This axle holds a grooved track roller inside an aluminium housing, and it can be reached only from outside and from the roller's far side. Depths count from the housing's outer face. There is a recess 11.8 mm across and 3 mm deep, then an 8 mm reamed hole to a depth of 25 mm. An open cable duct interrupts this hole from about 6 to 17 mm, so only the outer wall and an inner rib hold the axle. A 2 mm spacer follows, then the roller's inner ring, 5 mm in bore, from 27 to 35 mm. The roller presses with up to 300 N across the axle at a depth of 31 mm. Spacer and ring must be clamped tight against the housing. Nothing may stand out of the outer face. 800 a year.

The roller hangs beyond its support, so bending decides. At the shoulder the 5 mm journal sees 300 N × 6.2 mm / 12.2 mm³ = 152 MPa, well within 42CrMo4. The part is turned in one clamping, so body and journal run true, and then nickelled.

The 7.97 mm body fills the reamed hole. It ends at 24.8 mm, 0.2 mm short of the inner face, so the spacer is clamped on the housing and not on the shoulder. The journal ends at 34.7 mm, 0.3 mm inside the ring, for the same reason: an M3 screw with a washer in its end pulls on the ring.

That thread is 7 mm deep, and its drilling stops before the shoulder, where the stress is highest. The 11.5 mm head is 3 mm high and lies flush. A slot 1.6 mm wide holds the axle while the screw is tightened.

The model, in build123d:

```python
"""Fixed axle."""

from dataclasses import dataclass
from functools import cache
from math import radians, tan
from build123d import *

PZ = (0, 0, 1)
NZ = (0, 0, -1)
ON_BASE = (Align.CENTER, Align.CENTER, Align.MIN)
PITCH = {2.5: 0.45, 3: 0.5, 4: 0.7, 5: 0.8, 6: 1}
DRILL_POINT = 140
HALF_W = 31
AXLE_HEAD = 11.5
AXLE_HEAD_H = 3
AXLE_SLOT = 1.6
AXLE_D = 8
JOURNAL_D = 5
ROLLER_W = 8
SPACER_T = 2
WINDOW_Y = ROLLER_W / 2 + SPACER_T


@dataclass(frozen=True)
class Holes:
    """Like holes. kind: drill, flat (bottomed), ream, tap or sink (90 degree countersink); lead: chamfer at the mouth."""
    kind: str
    d: float
    depth: float
    into: tuple
    at: list
    through: bool = False
    fine: float = 0
    lead: float = 0

    @property
    def pitch(self):
        return self.fine or PITCH[self.d]

    @property
    def pilot(self):
        """Diameter and full depth of the hole that is drilled first."""
        if self.kind == "tap":
            return round(self.d - self.pitch, 1), self.depth + (0 if self.through else round(1.5 * self.pitch + 0.3, 1))
        if self.kind == "ream":
            return round(self.d - 0.2, 1), self.depth
        return self.d, self.depth


def cut_holes(table):
    """Cuts a table of holes into the part that is being built."""
    for h in table:
        with Locations(*[Plane(p, z_dir=h.into) for p in h.at]):
            if h.kind == "sink":
                Cone(h.d / 2, 0, h.d / 2, align=ON_BASE, mode=Mode.SUBTRACT)
                continue
            Cylinder(h.d / 2, h.depth, align=ON_BASE, mode=Mode.SUBTRACT)
            if h.lead:
                Cone(h.d / 2 + h.lead, h.d / 2 - 0.1, h.lead + 0.1, align=ON_BASE, mode=Mode.SUBTRACT)
            if h.kind != "flat" and not h.through:
                d, depth = h.pilot
                if depth > h.depth:
                    Cylinder(d / 2, depth, align=ON_BASE, mode=Mode.SUBTRACT)
                with Locations((0, 0, depth)):
                    Cone(d / 2, 0, d / 2 / tan(radians(DRILL_POINT / 2)), align=ON_BASE, mode=Mode.SUBTRACT)


def outline(points, mode=Mode.ADD):
    """A polygon in the current sketch; a third number rounds that corner."""
    corners = [p[:2] for p in points]
    if sum(a[0] * b[1] - a[1] * b[0] for a, b in zip(corners, corners[1:] + corners[:1])) < 0:
        corners.reverse()
    face = Face(Wire.make_polygon(corners))
    for x, y, r in (p for p in points if len(p) == 3):
        face = face.fillet_2d(r, [face.vertices().sort_by_distance((x, y, 0))[0]])
    add(face, mode=mode)


def turned(profile):
    """Half a section of (diameter, z) points, to revolve about Z."""
    with BuildSketch(Plane.XZ) as half:
        outline([(d / 2, z) for d, z in profile])
    return half.sketch


AXLE_SHOULDER = HALF_W - WINDOW_Y - 0.2
AXLE_L = HALF_W + ROLLER_W / 2 - 0.3
AXLE_FIT, JOURNAL_FIT = AXLE_D - 0.03, JOURNAL_D - 0.01
AXLE_PROFILE = [(0, 0), (AXLE_HEAD - 0.8, 0), (AXLE_HEAD, 0.4), (AXLE_HEAD, AXLE_HEAD_H), (AXLE_FIT, AXLE_HEAD_H),
                (AXLE_FIT, AXLE_SHOULDER - 0.4), (AXLE_FIT - 0.8, AXLE_SHOULDER), (0, AXLE_SHOULDER)]
JOURNAL_PROFILE = [(0, AXLE_SHOULDER), (JOURNAL_FIT, AXLE_SHOULDER), (JOURNAL_FIT, AXLE_L - 0.3), (JOURNAL_FIT - 0.6, AXLE_L), (0, AXLE_L)]
AXLE_SLOT_DEEP = 1.5


def axle_holes(offset):
    return [Holes("tap", 3, 7, NZ, [(offset, 0, AXLE_L)])]


def axle(offset, slot_angle):
    with BuildPart() as part:
        revolve(turned(AXLE_PROFILE), Axis.Z)
        revolve(turned(JOURNAL_PROFILE).translate((offset, 0, 0)), Axis((offset, 0, 0), PZ))
        Box(2 * AXLE_HEAD, AXLE_SLOT, AXLE_SLOT_DEEP, rotation=(0, 0, slot_angle), align=ON_BASE, mode=Mode.SUBTRACT)
        cut_holes(axle_holes(offset))
    return part.part


@cache
def make_fixed_axle():
    return axle(0, 0)


result = make_fixed_axle()
```
